- Turns the steering of a driverless truck: it drives an 84-tooth ring gear, module 3, 20°, at 153 mm centre distance.
- Datum: the ring gear's lower face, heights upward. The ring's teeth run from 0 to 25.
- A fixed plate starts at 27, with a 50 mm hole up to 30. A needle bearing 35 × 55 × 21 sits in it from 30 to 51; its inner ring must be held on the pinion.
- The gearhead's 20 mm shaft comes from above. Its shoulder is at 69 and its end at 27, with a 6 mm key and an M6 thread in the end.
- Above the bearing, 50 mm across is free up to 71.
- The pinion goes in from below, with the bearing already in the plate.
- Steering torque at the ring: 250 N m rated, 600 peak, both ways.
- Steering ratio from the gearhead: 4.67. One per truck, 200 a year.

A ratio of 4.67 gives 84 / 4.67 = 18 teeth, with a 54 mm pitch circle. Peak torque here is 600 / 4.67 = 129 N m, so the teeth push with 4.8 kN. Over 25 mm of face that is about 206 MPa at the root by the Lewis formula, which calls for hardened 42CrMo4.

The shaft ends above the teeth, so the pinion is a 69 mm sleeve that hangs them below it. Its hub runs in the bearing, whose middle is 28 mm above the middle of the teeth, so the gearhead doesn't carry the side load alone.

The blank is turned, hobbed and hardened, and the 35 mm seat is ground. A relief groove at the shoulder lets the wheel run out. The 42 mm collar passes the plate's hole from below, and a groove above the seat takes a circlip. The keyway's corners leave about 3.3 mm of wall under that groove.

The part in build123d (millimetres):

```python
"""Pinion."""

import math
from build123d import *

PINION_PRESS = 0.01
SIDES = (-1, 1)
GEARBOX_TOP = 310
MODULE = 3
PINION_TEETH = 18
GEAR_W = 25
BACKLASH = 0.2
RING_HUB = 3
PINION_BORE, KEY_W, KEY_TO = 20, 6, 12.8  # DIN 6885 key
PINION_BEARING, PINION_COLLAR, PINION_LIP = (35, 55, 21), 42, (50, 3)  # NA4907-2RS C3, close above the teeth
PINION_RELIEF = (34.4, 3)  # for the grinding wheel, at the bearing's shoulder
CIRCLIP_GROOVE = (33, 1.6)
CIRCLIP_LAND = 3
SLEW_W = 28
SLEW_Z = GEARBOX_TOP + GEAR_W + RING_HUB
SLEW_TOP = SLEW_Z + SLEW_W
PLATE_T = 50
PLATE_WEB = 21
PLATE_TOP = SLEW_TOP + PLATE_WEB
PLATE_Z = PLATE_TOP - PLATE_T
SERVO_SHOULDER = 8
PINION_LENGTH, PINION_SEAT = PLATE_TOP - SERVO_SHOULDER - GEARBOX_TOP, PLATE_Z + PINION_LIP[1] - GEARBOX_TOP
CIRCLIP_Z = PINION_SEAT + PINION_BEARING[2]


def polar(r, angle, centre=(0, 0)):
    return (centre[0] + r * math.cos(math.radians(angle)), centre[1] + r * math.sin(math.radians(angle)))


def rounded_line(corners, close=False):
    with BuildLine(mode=Mode.PRIVATE) as line:
        FilletPolyline([c[:2] for c in corners], radius=[c[2] if len(c) > 2 else 0 for c in (corners if close else corners[1:-1])], close=close)
    return line.wire()


class Outline(BaseSketchObject):
    """A face through corners (x, y) or (x, y, radius)."""

    def __init__(self, corners, mode=Mode.ADD):
        face = Face(rounded_line(corners, close=True))
        super().__init__(face if face.normal_at().Z > 0 else -face, mode=mode)


class Teeth(BaseSketchObject):
    """A spur gear with 20 degree involute teeth."""

    def __init__(self, count):
        pitch, step = MODULE * count / 2, 360 / count
        base, tip, root = pitch * math.cos(math.radians(20)), pitch + MODULE, pitch - 1.25 * MODULE
        roll = lambda r: math.tan(a := math.acos(min(base / r, 1))) - a
        half = lambda r: math.degrees((math.pi * MODULE - 2 * BACKLASH) / (4 * pitch) + roll(pitch) - roll(r))
        radii, edges = [root + (tip - root) * k / 6 for k in range(7)], []
        for middle in (step * k for k in range(count)):
            rising, falling = ([Vector(polar(r, middle + s * half(r))) for r in radii[::-s]] for s in SIDES)
            edges += [Edge.make_spline(rising), Edge.make_line(rising[-1], falling[0]),
                      Edge.make_spline(falling), Edge.make_line(falling[-1], polar(root, middle + step - half(root)))]
        super().__init__(Face(Wire(edges)))


def boss(d, z0, z1, x=0, y=0, mode=Mode.ADD):
    with Locations((x, y, (z0 + z1) / 2)):
        Cylinder(d / 2, z1 - z0, mode=mode)


def pinion_blank(stock=0):
    """The long hub carries the bearing, and reaches up to the gearhead's shaft; stock is left on the bearing's seat for grinding."""
    hole, tip, collar = PINION_BORE / 2, MODULE * (PINION_TEETH + 2) / 2, PINION_COLLAR / 2
    seat, seat_end = (PINION_BEARING[0] + PINION_PRESS) / 2 + stock, CIRCLIP_Z + CIRCLIP_GROOVE[1] + CIRCLIP_LAND
    neck = PINION_BEARING[0] / 2 - 1
    with BuildPart() as p:
        with BuildSketch(Plane.XZ):
            Outline([(hole + 0.5, 0), (tip, 0), (tip, GEAR_W), (collar, GEAR_W), (collar, PINION_SEAT), (seat, PINION_SEAT), (seat, seat_end), (neck, seat_end + 2),
                     (neck, PINION_LENGTH), (hole + 0.5, PINION_LENGTH), (hole, PINION_LENGTH - 0.5), (hole, 0.5)])
        revolve(axis=Axis.Z)
    return p.part


def tube(inside, outside, length):
    with BuildPart() as p:
        boss(outside, 0, length)
        Hole(inside / 2)
    return p.part


with BuildPart() as p:
    with BuildSketch():
        Teeth(PINION_TEETH)
        Rectangle(KEY_TO, KEY_W, align=(Align.MIN, Align.CENTER), mode=Mode.SUBTRACT)
    extrude(amount=PINION_LENGTH)
    add(pinion_blank(), mode=Mode.INTERSECT)
    with Locations((0, 0, PINION_SEAT)):
        add(tube(PINION_RELIEF[0], PINION_COLLAR - 1, PINION_RELIEF[1]), mode=Mode.SUBTRACT)
    with Locations((0, 0, CIRCLIP_Z)):
        add(tube(CIRCLIP_GROOVE[0], PINION_COLLAR, CIRCLIP_GROOVE[1]), mode=Mode.SUBTRACT)

result = p.part
```
